The rear rubber blade of a robot's floor squeegee needs a firm curved backing.
- The blade is 4 mm thick and 48 high and reaches x ±415, with its lower edge on the floor (z = 0). Its front face lies on an arc of radius 564 mm, bulging rearward, centred on x = 0.
- The backing hangs from a 4 mm stainless top plate, underside at z 52, and is fixed to it for good. At x ±402, right above the blade, the end rollers' M8 screws come through the plate, down to z 49.5.
- Five M4 screws come in radially from behind through a band and the blade, at z 37 and x -340, -180, 40, 180 and 340. Nothing can hold nuts in front.
- The blade's lower part must stay free to bend.
- If the squeegee snags, up to 1,130 N pulls along the blade's edge.
- Always wet, with detergent.

One per robot, 300 robots a year.

A rolled strip does it: 4 mm stainless 304, 28 mm high, with its outer face on the 564 mm radius. It is laser-cut flat, holes included, then rolled and tapped. The top plate is stainless too, so the two weld without a coating.

The rib runs from the top plate down to z 24. That leaves 24 mm of blade free to bend. It reaches x ±370, 30 mm past the end screws. Measured along the curve, the blade's last 63 mm on each side have no backing: a rib as long as the blade would run into the rollers' screws.

Thickness comes from the threads: 4 mm gives M4 nearly six turns, so no nuts are needed. It is also stiff enough. A snag of 1,130 N spread along its 804 mm is 1.4 N/mm; at 52 mm below the top plate it bends the rib with 73 N mm per mm, 27 MPa.

CAD program (build123d, mm):

```python
"""Rear rib."""

import math
from build123d import *

UP = (0, 0, 1)
LEFT = (1, 0, 0)
FORE = (0, -1, 0)
AFT = (0, 1, 0)
BLADE_T = 4
STRAP_T = 2
FRONT_ARC, REAR_ARC = (-374, 704), (-186, 564)  # centre y and radius of the faces that the blades lie on
RIB_T = 4
RIB_Z = (24, 52)
RIB_X = 370
BAND_SCREW_X = (-340, -180, 40, 180, 340)
BAND_SCREW_Z = 37


def at(x, y, z, way=UP, across=None):
    """A place whose z axis points that way."""
    return Plane((x, y, z), across or (LEFT if abs(Vector(way).normalized().X) < 0.7 else AFT), way).location


def outline(points, plane=Plane.XY, inset=0):
    """A polygon of (u, v) or (u, v, corner radius)."""
    with BuildSketch(plane) as shape:
        Polygon(*[p[:2] for p in points], align=None)
        for u, v, r in (p for p in points if len(p) > 2):
            fillet(shape.vertices().sort_by_distance((u, v, 0))[0], r)
        if inset:
            offset(amount=-inset, kind=Kind.INTERSECTION)
    return shape.sketch


def boss(d, z0, z1, places=((0, 0),), mode=Mode.ADD):
    """Cylinders from z0 to z1 at points or places."""
    with Locations(*places), Locations((0, 0, (z0 + z1) / 2)):
        Cylinder(d / 2, abs(z1 - z0), mode=mode)


def bore(d, z0, z1, places=((0, 0),)):
    boss(d, z0, z1, places, Mode.SUBTRACT)


def arc_angle(arc, x):
    return math.degrees(math.asin(x / arc[1]))


def on_arc(arc, x, out):
    """A screw's place on a squeegee arc, out from the rib's face; it points the way that out does."""
    return Pos(0, arc[0], BAND_SCREW_Z) * Rot(0, 0, -arc_angle(arc, x)) * at(0, arc[1] + out, 0, AFT if out > 0 else FORE)


BAND_SCREWS = {arc: [on_arc(arc, x, s * (BLADE_T + STRAP_T)) for x in BAND_SCREW_X] for arc, s in ((FRONT_ARC, -1), (REAR_ARC, 1))}


def curved(arc, r0, r1, z0, z1, x):
    """A strip on a squeegee arc, r0 to r1 out from it, as far as x to each side."""
    turn = arc_angle(arc, x)
    section = Plane((0, arc[0], 0), AFT, LEFT).rotated((0, 0, -turn))
    revolve(outline([(arc[1] + r0, z0), (arc[1] + r1, z0), (arc[1] + r1, z1), (arc[1] + r0, z1)], section), Axis((0, arc[0], 0), UP), 2 * turn)


def arc_strip(arc, r0, r1, z0, z1, x, hole, notches=()):
    with BuildPart() as rolled:
        curved(arc, r0, r1, z0, z1, x)
        bore(hole, -12, 1, BAND_SCREWS[arc])
        for spot in notches:
            with Locations(on_arc(arc, spot, -2) * Pos(0, -BAND_SCREW_Z)):
                Box(6, 16, 10, mode=Mode.SUBTRACT)
    return rolled.part


result = arc_strip(REAR_ARC, -RIB_T, 0, *RIB_Z, RIB_X, 4)
```
